- Two of these, back to back, join a caster's hub to its solid rubber tyre.
- Datum: wheel axis and the middle plane where the two meet.
- Hub tube: seat 30.4 mm across, with a shoulder 22.75 from the middle. The tube's thin end is flared over this part to 34 across.
- Tyre as moulded: foot radius 47.2 in the middle, 49.2 at 13.8 out; then a flank at 46 degrees to a bead near radius 59, 23 out. It should be stretched by 1.8 in radius and its bead pinched.
- Rivets: eight of 5 mm, heads 8.75 across.
- A fixed guard of radius 52 reaches in to 21 from the middle and mustn't be touched.
- The fork's leg is 29 out.
- Load: 2,010 N at the tread, 1.5 times that without yielding.
- Wet floors.
- 200,000 a year, two to a wheel.

Both halves are the same piece, so one set of dies makes the whole wheel centre. Mild steel S235, 2 mm thick, is blanked, drawn in three stages (boss, seat, lip), pierced and zinc plated. All walls open outward, as drawing needs.

The boss stands 22.75 mm out and rests on the hub's shoulder. The pair therefore holds the hub at two places 45.5 mm apart, which steadies it against tilting. The hub hole's outer edge is rounded by 0.5 mm, so the flared tube doesn't crack over it.

The web is flat from radius 34 to 45, wide enough for rivet heads. Eight 5.1 mm holes lie on radius 39.5.

The seat has a radius of 49 mm, rising to 51, which gives the tyre its 1.8 mm of stretch. A flank and a rounded lip then follow the bead out to radius 63.5. The guard's edge has about 2.7 mm of room inside the flank.

The part in CadQuery (millimetres):

```python
"""Rim half."""

import math

import cadquery as cq

SHEET = 3
FORK_W = 64
RIM_T, RIM_BEND, GUARD_T = 2, 3, 0.8
RIM_R, RIM_LIP, RIM_EDGE_Z = 63.5, (59.5, 22), 21.3
RIM_BOSS_R, RIM_WEB_R, RIM_SEAT_R, RIM_KNEE = 19.5, 31, 49, (51, 13.2)
RIVET_HOLE = 5.1
RIVET_R = 39.5
RIVET_COUNT = 8
HUB_BORE = 28
HUB_SEAT_D = 30.4
HUB_BEND = 0.5
END_FLOAT = 0.5
WASHER_T = 2
LEG_Y = FORK_W / 2 - SHEET
HUB_END = LEG_Y - GUARD_T - END_FLOAT / 2 - WASHER_T
HUB_LIP = (HUB_SEAT_D - HUB_BORE) / 2
RIM_FACE = HUB_END - HUB_LIP
HUB_SHOULDER = RIM_FACE - RIM_T
RIM_LINE = [(0, HUB_SHOULDER), (RIM_BOSS_R, HUB_SHOULDER, RIM_BEND), (RIM_WEB_R, 0, RIM_BEND + RIM_T),
            (RIM_SEAT_R, 0, RIM_BEND + RIM_T), (*RIM_KNEE, RIM_BEND), (*RIM_LIP, RIM_BEND), (RIM_R, RIM_EDGE_Z)]


def rounded(corners, offset=0):
    """A line through the corners, rounded at each by its own radius, and moved to its left by the offset.

    Gives the first point, the start, middle and end of each bend, and the last point.
    """
    points = [cq.Vector(*c[:2]) for c in corners]
    up = cq.Vector(0, 0, 1)
    line = [points[0] + up.cross(points[1] - points[0]).normalized() * offset]
    for before, corner, after, (_, _, radius) in zip(points, points[1:], points[2:], corners[1:-1]):
        u, v = (before - corner).normalized(), (after - corner).normalized()
        half = u.getAngle(v) / 2
        inward = (u + v).normalized()
        centre = corner + inward * (radius / math.sin(half))
        bend = radius + math.copysign(offset, u.cross(v).z)
        for on_arc in (corner + u * (radius / math.tan(half)),
                       centre - inward * radius,
                       corner + v * (radius / math.tan(half))):
            line.append(centre + (on_arc - centre) * (bend / radius))
    line.append(points[-1] + up.cross(points[-1] - points[-2]).normalized() * offset)
    return [(p.x, p.y) for p in line]


def draw(sketch, line):
    """Draw a rounded line on from its first point."""
    for i in range(1, len(line) - 1, 3):
        sketch = sketch.lineTo(*line[i]).threePointArc(line[i + 1], line[i + 2])
    return sketch.lineTo(*line[-1])


def pressing(corners, thickness):
    """A round piece of sheet. The metal lies over its line."""
    under = rounded(corners)
    over = rounded(corners, thickness)[::-1]
    sketch = draw(cq.Workplane("XZ").moveTo(*under[0]), under)
    sketch = draw(sketch.lineTo(*over[0]), over)
    return sketch.close().revolve(360, (0, 0, 0), (0, 1, 0))


rim = (
    pressing(RIM_LINE, RIM_T)
    .intersect(cq.Workplane("XY").circle(RIM_R).circle(HUB_SEAT_D / 2).extrude(FORK_W / 2, both=True))
    .edges(">Z").edges(cq.selectors.RadiusNthSelector(0)).fillet(HUB_BEND)
    .cut(
        cq.Workplane("XY")
        .polarArray(RIVET_R, 0, 360, RIVET_COUNT)
        .circle(RIVET_HOLE / 2)
        .extrude(FORK_W / 2, both=True)
    )
)

result = rim
```
